A three-wire lead, each wire 1.3 mm thick, side by side and joined by 0.5 mm webs, leaves a hosed-down servo case through a notch in its 2 mm end wall, and this part must seal it there and hold it against tugs. Measured down from the wall's rim, the notch is 4.15 mm deep, 6.2 wide at the rim and 5.6 at its floor; the lead's centre lies 2.55 down, and an inside ledge 4.85 down. A 0.7 mm gasket cord runs along the rim and over the notch, backed on its inner side by a spigot 1.25 mm in from the outer face, which the notch interrupts and which must be made good to 0.85 mm above the rim; there is 2.5 mm free behind the wall, 2 mm may stand outside, and 200,000 are needed a year.

Three faces have to seal at once: the notch, the wires and the gasket above. That asks for a soft part, so it is nitrile rubber, pressed between two mould halves round a core shaped like the lead.

The waist is 0.1 mm larger than the notch at its sides and floor, and stands 0.1 mm above the rim, so closing the case squeezes it and it pushes up on the gasket. Behind the gasket line it steps up to 0.85 mm and completes the missing piece of spigot; without that step the cord could slip inwards at the notch.

The three bores are 1.1 mm for 1.3 mm wires, so the rubber grips each one; 0.5 mm slots for the webs join them. A flange 7.6 mm wide and 0.9 thick inside the wall stops a tug from drawing the part out. A tapered nose, 1.5 mm long, keeps it from being pushed in and eases the lead's bend.

The part in build123d (millimetres):

```python
"""Relief. Rubber sleeve for the lead: a flange inside the wall, a waist that stands proud of the notch to carry the gasket, a nose outside.

Z runs up from the case's base: the wall's rim lies at 7.65 and its outer face at X = -20; +X leads into the case.
"""

from build123d import *

LENGTH = 40
RIM = 1.2  # rim of the shell, the part of the case that closes on the wall
SHELL_Z0 = 7.65
REBATE_L = LENGTH - 2 * RIM
SPIGOT_PLAY = 0.05  # a side
SPIGOT_L = REBATE_L - 2 * SPIGOT_PLAY
TRAY_WALL = 2
LEAD_D = 1.3
LEAD_WEB = 0.5
LEAD_Z = 5.1
NOTCH_TOP_W, NOTCH_FOOT_W, NOTCH_Z = 6.2, 5.6, 3.5
RELIEF_W, RELIEF_FOOT_Z, RELIEF_FLANGE, RELIEF_NOSE, RELIEF_TAPER, RELIEF_SQUEEZE, RELIEF_GRIP = 7.6, 2.9, 0.9, 1.5, 8, 0.1, 0.1
BACKING_H = 0.85  # height above the wall's rim to which the relief backs the gasket across the notch


def notch_outline(x, top, grow=0):
    """The bottom cover's cable notch, seen from the end: it widens up to the rim, and runs on straight to top."""
    side = [(NOTCH_FOOT_W / 2 + grow, NOTCH_Z - grow), (NOTCH_TOP_W / 2 + grow, SHELL_Z0), *[(NOTCH_TOP_W / 2 + grow, top)] * (top > SHELL_Z0)]
    with BuildSketch(Plane.YZ.offset(x)) as notch:
        with BuildLine():
            Polyline(*side, *[(-y, z) for y, z in reversed(side)], close=True)
        make_face()
    return notch.sketch


def lead_section(x):
    """The relief's bore: the three-wire ribbon seen from the end, less the rubber's grip."""
    with BuildSketch(Plane.YZ.offset(x)) as ribbon:
        with Locations((0, LEAD_Z)):
            Rectangle(2 * LEAD_D, LEAD_WEB)
            with GridLocations(LEAD_D, 0, 3, 1):
                Circle(LEAD_D / 2 - RELIEF_GRIP)
    return ribbon.sketch


outside, inside = -LENGTH / 2, -LENGTH / 2 + TRAY_WALL + 0.08
with BuildPart() as relief:
    extrude(notch_outline(outside, SHELL_Z0 + RELIEF_SQUEEZE, RELIEF_SQUEEZE), inside - outside, dir=(1, 0, 0))
    extrude(notch_outline(-SPIGOT_L / 2, SHELL_Z0 + BACKING_H, RELIEF_SQUEEZE), inside + SPIGOT_L / 2, dir=(1, 0, 0))
    for x, length, way, taper in ((inside, RELIEF_FLANGE, 1, 0), (outside, RELIEF_NOSE, -1, RELIEF_TAPER)):
        with BuildSketch(Plane.YZ.offset(x)):
            with Locations((0, (RELIEF_FOOT_Z + SHELL_Z0) / 2)):
                Rectangle(RELIEF_W, SHELL_Z0 - RELIEF_FOOT_Z)
        extrude(amount=length, dir=(way, 0, 0), taper=taper)
    extrude(lead_section(outside), RELIEF_W, both=True, mode=Mode.SUBTRACT)

result = relief.part
```
